On each arm of a six-rotor drone this piece closes a clamp that holds the motor's mount to the arm tube. With the tube's axis as x and the motor's axis at x = 0, the tube (25 outside, 1 mm laminate wall) ends at x = −35; the mount's half of the seat starts at x = −74, its split face lies at z = 0, and it has M3 threads at x = −66 and −37, y = ±15.5. Rotor thrust of 15 N tips the mount, so that the tube presses up against this piece's inner end with about 21 N, the tube's hoop may be squeezed by 0.5% at most however hard the screws are driven, the motor's plate begins at x = −27, blades sweep 35 above the axis, folded arms leave 23 to each side, and 600 a year are needed, 200 of them coloured to mark the nose.

The load is small; the danger is a crushed tube. So the cap's split face stands 0.2 mm above the mount's and meets it when the screws are tight. Two gaps of 0.2 on a circumference of 78.5 mm make 0.5%, and further torque goes into metal.

6061 mills well and anodises in either colour. The cap is 44 long and 15 high, which leaves 2.5 mm over the tube. It grips by a band 10.5 long at each end of the seat. Between them an 18 mm pocket is cut up to a roof of 1.5, because only the bands need to touch and a gram at the arm's end counts.

The screw heads sink to 6 mm above the split, so short M3 × 12 screws still reach 6 mm into the mount. Four slots through the top, a notch in each side and 6 mm bevels take off more metal. Inside corners of the pocket are 3.2 mm for the cutter.

The model, in CadQuery:

```python
"""Mount cap."""

import math

import cadquery as cq

CLEAR = {2.2: 2.5, 2.5: 2.9, 3: 3.4, 4: 4.5, 6: 6.4}  # clearance holes by thread
SPLIT = 0.2  # a tube clamp's halves shut solid after this much squeeze, so that the screws can't crush the tube
TUBE = 25
HEAD_SEAT = 6.2  # counterbore for an M3 socket head
MOTOR_R = 425
TUBE_END = 390
MOUNT_BACK = -74
MOUNT_FRONT = -30
MOUNT_W = 29
MOUNT_SCREWS = [(x, y) for x in (-66, -37) for y in (-15.5, 15.5)]
BOSS_R = 3.5
BOSS_ROOT = 2.6  # fillet between a boss and the clamp's side
CAP_SEAT = 6
CAP_H = 15
CAP_BEVEL = 6
CAP_SLOTS, CAP_SLOT, CAP_SLOT_PITCH = 4, (16, 4), 9
CAP_NOTCH, NOTCH_R = (7, 3), 5.5  # in each side, between the screws: half its width, and its depth
MOUNT_BAND = 10.5
MOUNT_WINDOW, WINDOW_X = TUBE_END - MOTOR_R - MOUNT_BACK - 2 * MOUNT_BAND, (TUBE_END - MOTOR_R + MOUNT_BACK) / 2
CAP_POCKETS = [(20, 11.5), (16, 13.5)]  # between the bands: width and height
CUTTER_R = 3.2  # inside corners of milled pieces
THROUGH = 300

MOUNT_MIDDLE = (MOUNT_BACK + MOUNT_FRONT) / 2
MOUNT_L = MOUNT_FRONT - MOUNT_BACK


def clamp_plate(height):
    """The mount's clamp with its four screw bosses, as a plate on the split."""
    side, screw_y = MOUNT_W / 2, MOUNT_SCREWS[1][1]
    rise = side + BOSS_ROOT - screw_y
    reach = math.sqrt((BOSS_R + BOSS_ROOT) ** 2 - rise**2)
    share = BOSS_R / (BOSS_R + BOSS_ROOT)
    touch_x, touch_y = reach * share, screw_y + rise * share
    boss = (
        cq.Workplane("XY", origin=(0, 0, SPLIT))
        .moveTo(-reach, 0)
        .lineTo(-reach, side)
        .radiusArc((-touch_x, touch_y), -BOSS_ROOT)
        .threePointArc((0, screw_y + BOSS_R), (touch_x, touch_y))
        .radiusArc((reach, side), -BOSS_ROOT)
        .lineTo(reach, 0)
        .close()
        .extrude(height)
    )
    plate = cq.Workplane("XY", origin=(MOUNT_MIDDLE, 0, SPLIT)).rect(MOUNT_L, MOUNT_W).extrude(height)
    for x, y in MOUNT_SCREWS:
        turn = 0 if y > 0 else 180
        plate = plate.union(boss.rotate((0, 0, 0), (0, 0, 1), turn).translate((x, 0, 0)))
    return plate


def cap_notch(height):
    """The V in the cap's side toward +y, about the cap's middle, as a cutter."""
    (width, depth), half = CAP_NOTCH, MOUNT_W / 2
    return (
        cq.Workplane("XY", origin=(0, 0, CAP_SEAT))
        .polyline([(-width, half), (0, half - depth), (width, half)])
        .close()
        .extrude(height)
        .edges("|Z and <Y")
        .fillet(NOTCH_R)
    )


half, top = MOUNT_W / 2, CAP_H
body = (
    cq.Workplane("YZ", origin=(MOUNT_BACK, 0, 0))
    .polyline([(-half, SPLIT), (half, SPLIT), (half, top - CAP_BEVEL), (half - CAP_BEVEL, top), (CAP_BEVEL - half, top), (-half, top - CAP_BEVEL)])
    .close()
    .extrude(MOUNT_L)
)
tube = cq.Workplane("YZ", origin=(MOUNT_BACK, 0, 0)).circle(TUBE / 2).extrude(MOUNT_L)
cap = clamp_plate(CAP_SEAT - SPLIT).union(body).cut(tube)

for width, height in CAP_POCKETS:
    pocket = (
        cq.Workplane("XY", origin=(WINDOW_X, 0, 0))
        .rect(MOUNT_WINDOW, width)
        .extrude(height)
        .edges("|Z")
        .fillet(CUTTER_R)
    )
    cap = cap.cut(pocket)

notch = cap_notch(top)
for turn in (0, 180):
    cap = cap.cut(notch.rotate((0, 0, 0), (0, 0, 1), turn).translate((MOUNT_MIDDLE, 0, 0)))

cap = (
    cap.copyWorkplane(cq.Workplane("XY", origin=(0, 0, top)))
    .pushPoints(MOUNT_SCREWS)
    .cboreHole(CLEAR[3], HEAD_SEAT, top - CAP_SEAT)
)

slots = (
    cq.Workplane("XY", origin=(MOUNT_MIDDLE, 0, 0))
    .rarray(CAP_SLOT_PITCH, 1, CAP_SLOTS, 1)
    .slot2D(*CAP_SLOT, 90)
    .extrude(THROUGH)
)
result = cap.cut(slots)
```
